A pool robot's brush roller is a plastic tube. A plug in its outer end lets the roller turn in a bush and couples it to its drive, which is a pinion or a wheel.

Along the roller's axis, from the tube's end outward (mm):
- Tube: octagonal bore, 28 across flats, 33 outside; at least 25 of its length is free for the plug.
- Bush: from 3.5 to 25.5, bore 18.3 at the inner end, narrowing outward by 0.5° a side. Its flange is 28 across.
- Drive: hexagonal socket 15.3 across flats at its mouth, which lies at 28; 10 deep, narrowing by 0.5° a side. A 4.2 x 16 screw through a 3 mm floor holds it on.
- Torque: 0.2 N m in use, 3 N m if the brush jams.
- Up to 100 N across the axis at 42.
- Sandy pool water. The tube floods from its other end.
- 40,000 a year.

Torque has to pass from a hexagon to an octagon, with a round bearing between them. One moulding in PP-GF30 does all three.

The octagonal spigot is 27.9 mm across flats and 16 mm long, with a chamfered tip to find the tube. A flange of 38 mm covers the tube's end and leaves 0.5 mm to the bush.

The journal starts at 18 mm and narrows by 0.5° a side, as the bush does. The play is thus 0.3 mm along the whole bearing, and the part still leaves its mould. It is cored to 12 mm for an even wall.

The hexagon, 15.1 mm across flats and 10 mm long, carries the drive. Solid, it would be the thickest spot and would sink, so six small holes toward its corners thin it. About 550 mm³ of section modulus remain against torsion: 5.5 MPa at 3 N m. The screw's pilot hole, 17 mm deep, runs down the middle and opens into the journal's bore.

The model, in CadQuery:

```python
"""Drive plug."""

import math
import cadquery as cq

STOUT = 3
DRAFT, LEAST_DRAFT, FIT_DRAFT = 0.7, 0.55, 0.5  # degrees
PILOT = 3.4
LEAD_IN = 0.8
TRACK_X = 181
BRUSH_X = 8
BRUSH_L = 145
SLEEVE_R = 19.5
TUBE_BORE = 28
JOURNAL_D = 18
HEX_AF = 15
HEX_L = 10
Z = cq.Vector(0, 0, 1)


def tan(degrees):
    return math.tan(math.radians(degrees))


def peg(at, way, length, d, draft=DRAFT):
    """A boss or core pin, d across where it starts, that narrows along its way."""
    return cq.Solid.makeCone(d / 2, d / 2 - length * tan(draft), length, cq.Vector(at), way)


def pilot(at, way, depth, d=PILOT):
    """The cored hole of a tapping screw."""
    return peg(at, way, depth, d + 0.1, LEAST_DRAFT)


def key_spigot(sides, flats, z0, z1, draft):
    """A drafted hexagon or octagon whose tip is chamfered."""
    shoulder = z1 - math.copysign(LEAD_IN, z1 - z0)
    tip = flats - 2 * abs(shoulder - z0) * tan(draft)
    corners = 1 / math.cos(math.pi / sides)
    return (
        cq.Workplane("XY", origin=(0, 0, z0))
        .polygon(sides, flats * corners)
        .workplane(offset=shoulder - z0)
        .polygon(sides, tip * corners)
        .workplane(offset=z1 - shoulder)
        .polygon(sides, (tip - 2 * LEAD_IN) * corners)
        .loft(ruled=True)
        .rotate((0, 0, 0), (0, 0, 1), 180 / sides)
    )


def plug_blank():
    """A flange on z = 0, and a hollow spigot that goes into the tube."""
    return (
        cq.Workplane("XY")
        .circle(SLEEVE_R - 0.5)
        .extrude(STOUT)
        .union(key_spigot(8, TUBE_BORE - 0.1, 0, -16, LEAST_DRAFT))
        .cut(peg((0, 0, -16), Z, 16, TUBE_BORE - 5))
    )


PLUG_NECK = TRACK_X - BRUSH_X - BRUSH_L

core_pins = (
    cq.Workplane("XY", origin=(0, 0, PLUG_NECK + HEX_L))
    .polarArray(5.3, 30, 360, 6)
    .eachpoint(lambda loc: peg((0, 0, 0), -Z, HEX_L, 2.6, FIT_DRAFT).moved(loc))
)

plug = (
    plug_blank()
    .union(cq.Workplane(obj=peg((0, 0, STOUT), Z, PLUG_NECK - STOUT, JOURNAL_D, FIT_DRAFT)))
    .union(key_spigot(6, HEX_AF + 0.1, PLUG_NECK, PLUG_NECK + HEX_L, FIT_DRAFT))
    .cut(peg((0, 0, 0), Z, PLUG_NECK - STOUT, JOURNAL_D - 6))
    .cut(pilot((0, 0, PLUG_NECK + HEX_L), -Z, 17))
    .cut(core_pins)
)

result = plug
```
